Technicians plug a screen into the back of a rack server when they set it up. Choose and lay out the socket for it: standard VGA, 15 contacts, with screw locks for the cable.

It stands on the motherboard and faces out through a 1 mm steel wall, whose inner face lies at the board's rear datum. The wall's opening is 18.4 mm wide and 10 mm high, with its centre 7 mm above the board. On either side, 12.5 mm from the centre, is a 4.2 mm hole. Behind the wall, 19 mm to each side, 25 mm of depth and 15 mm of height are free. The air there is warm, and the board goes through soldering. We need 3,000 a year.

The cable fixes the face of this socket, so a bought right-angle DE-15 is the only sensible choice. Its body is glass-filled, flame-retardant PBT, which stands wave soldering.

The housing is 30.8 mm wide, 15 mm deep and 13.2 mm high, and its front rests against the wall. The D-shaped shell, the standard 16.3 × 7.9 mm, comes through the opening with about 1 mm to spare all round and stands 5.5 mm out of the wall. A standard plug is about 16.9 mm wide inside, so it goes on with 0.3 mm to spare on each side. Both widths are taken over the rounded corners. A shell 17.4 mm wide there would still pass the opening, but would be 0.5 mm too wide for the plug. The D shape keeps the plug from going in upside down. The 15 contacts sit in three rows of five, 2.29 mm apart.

Two 4 mm threaded posts, 25 mm apart, pass through the small holes and take the cable's screws. They also keep the housing in line with the wall.

The part in CadQuery (millimetres):

```python
"""VGA port."""

import math

import cadquery as cq

SIDES = (1, -1)
BOARD_T = 1.6
TRAY_Z = 42.4
MB_Z = TRAY_Z + 3
MB_TOP = MB_Z + BOARD_T
PORT_Z = MB_TOP + 6.5


z = PORT_Z + 0.5 - MB_TOP
port = cq.Workplane("XY").box(30.8, 15, 13.2, centered=(True, False, False))

# The standard shell, wide at the top; the plug is about 16.9 wide inside.
# It is 16.3 wide over its rounds, so the sharp corners stand out by what the fillet takes off
top = 16.3 / 2 + 2 / math.tan(math.radians(40)) - 2
bottom = top - 7.9 / math.tan(math.radians(80))
shell = (
    cq.Workplane("XZ", origin=(0, 0, z))
    .polyline([(-bottom, -3.95), (bottom, -3.95), (top, 3.95), (-top, 3.95)])
    .close()
    .extrude(6.5)
    .edges("|Y")
    .fillet(2)
)

jacks = [(s * 12.5, 0) for s in SIDES]
posts = cq.Workplane("XZ", origin=(0, 0, z)).pushPoints(jacks).circle(4 / 2).extrude(6)
bores = cq.Workplane("XZ", origin=(0, -1, z)).pushPoints(jacks).circle(2.4 / 2).extrude(5)

pins = [(2.29 * (i - 2 + (j % 2 - 0.5) / 2), 1.98 * (j - 1)) for i in range(5) for j in range(3)]
pin_holes = cq.Workplane("XZ", origin=(0, -6.5, z)).pushPoints(pins).circle(1.1 / 2).extrude(-4)

result = port.union(shell).union(posts).cut(bores).cut(pin_holes)
```
